The speed controller of a drone's tail motor sits inside a closed tail cone and needs outside air in flight. This part catches that air on the right flank, seen from the front.

- Coordinates: y aft, z up from the ground.
- Air enters through a slot in the skin, 44 long and 9 high, centred at y 628, z 238.
- The flank lies 35 mm from the middle plane at y 628 and 30.3 mm at y 678, and is rounded from top to bottom.
- The controller's fins lie at y 637 to 691; the air leaves on the left flank at y 662.
- Airflow comes from the front at up to 25 m/s, about 380 Pa.
- It must survive knocks in a van, sun and showers, and add little drag.
- 200 a year.

The need is a small hood that fits a doubly curved flank. At 200 a year a mould does not pay, so it is sintered in PA12, filled and painted.

It opens forward, to use the ram pressure. The mouth stands 14 mm ahead of the slot's middle and rises 9 mm from the skin; at the skin it is about 17 mm high outside and 14.5 mm inside its walls, 1.6 times the slot, so small errors in bonding do not mask the opening. The front 8 mm of the slot stays open ahead of the mouth. From there the hood falls over 64 mm to 1 mm at its tail, which lets the outer flow close behind it. The hollow ends 18 mm behind the slot, leaving a solid tail to bond.

The wall is 1.2 mm, ample for 380 Pa and chosen for knocks. The back is cut to the flank's own curve with 0.12 mm for adhesive, so it seats without screws.

The part in build123d (millimetres):

```python
"""Air scoop. Opens forward, ahead of the pusher's controller."""

import functools
import math
from bisect import bisect
from itertools import accumulate
from build123d import *

HULL = [(-530, 4, 217, 225, 221, 2, 2), (-520, 20, 205, 240, 221, 2, 2), (-500, 33, 195, 255, 222, 2, 2.1),
        (-450, 52, 180, 277, 223, 2.1, 2.2), (-380, 68, 165, 296, 223, 2.3, 2.3), (-280, 80, 153, 311, 222, 2.6, 2.5),
        (-170, 84, 149, 320, 222, 2.7, 2.8), (-60, 80, 149, 324, 230, 2.7, 3.3), (60, 74, 151, 318, 238, 2.8, 2.8),
        (160, 70, 158, 304, 242, 2.7, 2.3), (260, 64, 166, 290, 237, 2.5, 2.2), (360, 57, 175, 278, 232, 2.3, 2.2),
        (470, 48, 185, 271, 232, 2.2, 2.2), (640, 34, 202, 267, 236, 2.1, 2.1), (780, 22.3, 217.6, 262.2, 240, 2.1, 2.1),
        (808, 22, 218, 262, 240, 2.1, 2.1)]
HULL_DRAFT = 0.03  # slope of keel and crown away from the parting plane
INLET_AT = (628, 238)
HOOD_HEIGHT = 9


def row_at(rows, y):
    """The row at y, on curves that pass through the given rows without overshoot and round the nose."""
    warp = lambda v: math.sqrt(max(v - rows[0][0] + 0.4, 0))
    us = [warp(r[0]) for r in rows]
    rates = [[(q - p) / (v - u) for p, q in zip(a, b)] for a, b, u, v in zip(rows, rows[1:], us, us[1:])]
    slopes = [rates[0], *([2 * p * q / (p + q) if p * q > 0 else 0 for p, q in zip(a, b)] for a, b in zip(rates, rates[1:])), rates[-1]]
    k = min(max(bisect(us, warp(y)) - 1, 0), len(rows) - 2)
    h = us[k + 1] - us[k]
    t = (warp(y) - us[k]) / h
    return (y, *((1 + 2 * t) * (1 - t) ** 2 * a + t * (1 - t) ** 2 * h * p + t * t * (3 - 2 * t) * b + t * t * (t - 1) * h * q
                 for a, b, p, q in list(zip(rows[k], rows[k + 1], slopes[k], slopes[k + 1]))[1:]))


def inner_row(rows, y, wall):
    """The row at y of the room that a wall of that thickness leaves."""
    near = [(row_at(rows, y + wall * math.sin(a)), wall * math.cos(a)) for a in (k * math.pi / 24 for k in range(-12, 13))]
    return (y, min(r[1] - d for r, d in near), max(r[2] + d for r, d in near), min(r[3] - d for r, d in near), *row_at(rows, y)[4:])


def flank(row, draft):
    """Close points on the right side of a section, from keel to crown."""
    y, half, keel, crown, mid, below, above = row
    points = []
    for k in range(401):
        t = math.pi * (k / 400 - 0.5)
        n, high = (above, crown - mid) if t > 0 else (below, keel - mid)
        x = half * math.cos(t) ** (2 / n) if 0 < k < 400 else 0
        points.append((x, y, mid + (high - math.copysign(draft * x, high)) * abs(math.sin(t)) ** (2 / n)))
    return points


def section(row, draft=0, past=None):
    """A closed section; with past, only its right half, carried on so far past the middle plane."""
    fine = flank(row, draft)
    run = [0, *accumulate(math.dist(a, b) + (row[3] - row[2]) / 1000 for a, b in zip(fine, fine[1:]))]
    spots = [(bisect(run, s := run[-1] * k / 16) - 1, s) for k in range(1, 16)]
    points = [Vector(fine[0]), *(Vector(fine[i]) + (Vector(fine[i + 1]) - fine[i]) * ((s - run[i]) / (run[i + 1] - run[i])) for i, s in spots), Vector(fine[-1])]
    ways = [Vector(way, 0, draft) * min((a - b).length, 1.5 * b.X) for way, a, b in ((1, *points[:2]), (-1, *points[:-3:-1]))]
    side = Edge.make_spline(points, ways, parameters=list(range(17)), scale=False)
    if past is None:
        return Wire([side, side.mirror(Plane.YZ)])
    return Wire([side, *Wire.make_polygon([points[-1], points[-1] - (past, 0, 0), points[0] - (past, 0, 0), points[0]], close=False).edges()])


def body(rows, wall=0, span=None, count=24, draft=0, past=None):
    """A smooth solid through the rows, or the room inside its wall; the sections gather at both ends."""
    y0, y1 = span or (rows[0][0] + wall, rows[-1][0])
    return Solid.make_loft([section(inner_row(rows, y0 + (y1 - y0) * math.sin(k * math.pi / 2 / count) ** 2, wall), draft, past) for k in range(count + 1)])


@functools.cache
def hull(y0, y1, wall=0):
    """A length of the fuselage, or of the room inside it."""
    return body(HULL, wall, (y0, y1), max(6, round((y1 - y0) / 16)), HULL_DRAFT)


def hull_half_width(y, z, wall):
    points = flank(inner_row(HULL, y, wall), HULL_DRAFT)
    k = bisect([p[2] for p in points], z)
    a, b = points[k - 1], points[k]
    return a[0] + (b[0] - a[0]) * (z - a[2]) / (b[2] - a[2])


vent = INLET_AT
mouth = -14
tail = 50

y, z = vent
front, rear = sorted((y + mouth, y + tail))
x = hull_half_width(rear, z, 0) - 3
rows = sorted((v, hull_half_width(v, z, 0) - x + height, z - half, z + half, z, 2.6, 2.6) for v, height, half in ((y + mouth, HOOD_HEIGHT, 9), (y, 0.8 * HOOD_HEIGHT, 9), (y + tail, 1, 7)))
with BuildPart() as cowl:
    with Locations((x, 0, 0)):
        add(body(rows, count=8))
        add(body(rows, 1.2, sorted((y + 1.01 * mouth, y + 0.8 * tail)), 8), mode=Mode.SUBTRACT)
    add(Pos(0.12, 0, 0) * hull(front - 5, rear + 5), mode=Mode.SUBTRACT)

result = cowl.part
```
